Twelve status lamps shine out through a row of 5.5 mm holes in the robot's dark plastic shell, 14 apart. Rain and dust must not get in through them, and the light must get out.

The wall is flat there. On the same line as the holes, 90 either side of the row's middle, sit the heads of two M3 screws, 5.7 across, which must stay free for a driver. The shell's upper edge runs about 12 above the line. Nothing loads the part except a hose and passing leaves. There are two rows on a robot, and we build ten robots a year.

One clear strip over all twelve holes is simpler to seal than twelve plugs. It is bonded flat on the outside of the shell, so its edge is the only joint.

The holes span 11 x 14 + 5.5 = 159.5. A strip 168 long leaves 4.2 for the bond at each end and ends 3 short of the screw heads. At 10 wide it has 2.2 of bond above and below the holes, and stays below the shell's edge.

It is 1 mm acrylic, which is clear and stands sunlight. The strip only bridges 5.5 mm holes, so it needs no more thickness, and it stands little proud of the wall. Laser cutting from sheet needs no tool for twenty a year. The corners are rounded to 3, as a sharp corner is where a bonded strip starts to peel.

The part in build123d (millimetres):

```python
"""Light lens."""

from build123d import *

LENS = (168, 10, 1)


def outline(points, radius=0, plane=Plane.XY):
    """A polygon with rounded corners, facing along the plane's normal."""
    area = sum(a[0] * b[1] - a[1] * b[0] for a, b in zip(points, [*points[1:], points[0]]))
    with BuildSketch(plane) as sketch:
        Polygon(*(points if area > 0 else points[::-1]), align=None)
        if radius:
            fillet(sketch.vertices(), radius)
    return sketch.sketch


def oblong(x0, x1, y0, y1, radius=0, plane=Plane.XY):
    return outline([(x0, y0), (x1, y0), (x1, y1), (x0, y1)], radius, plane)


def slab(width, height, z0, z1, radius=0, mode=Mode.ADD):
    extrude(oblong(-width / 2, width / 2, -height / 2, height / 2, radius, Plane.XY.offset(z0)), z1 - z0, mode=mode)


with BuildPart() as lens:
    slab(*LENS[:2], 0, LENS[2], 3)

result = lens.part
```
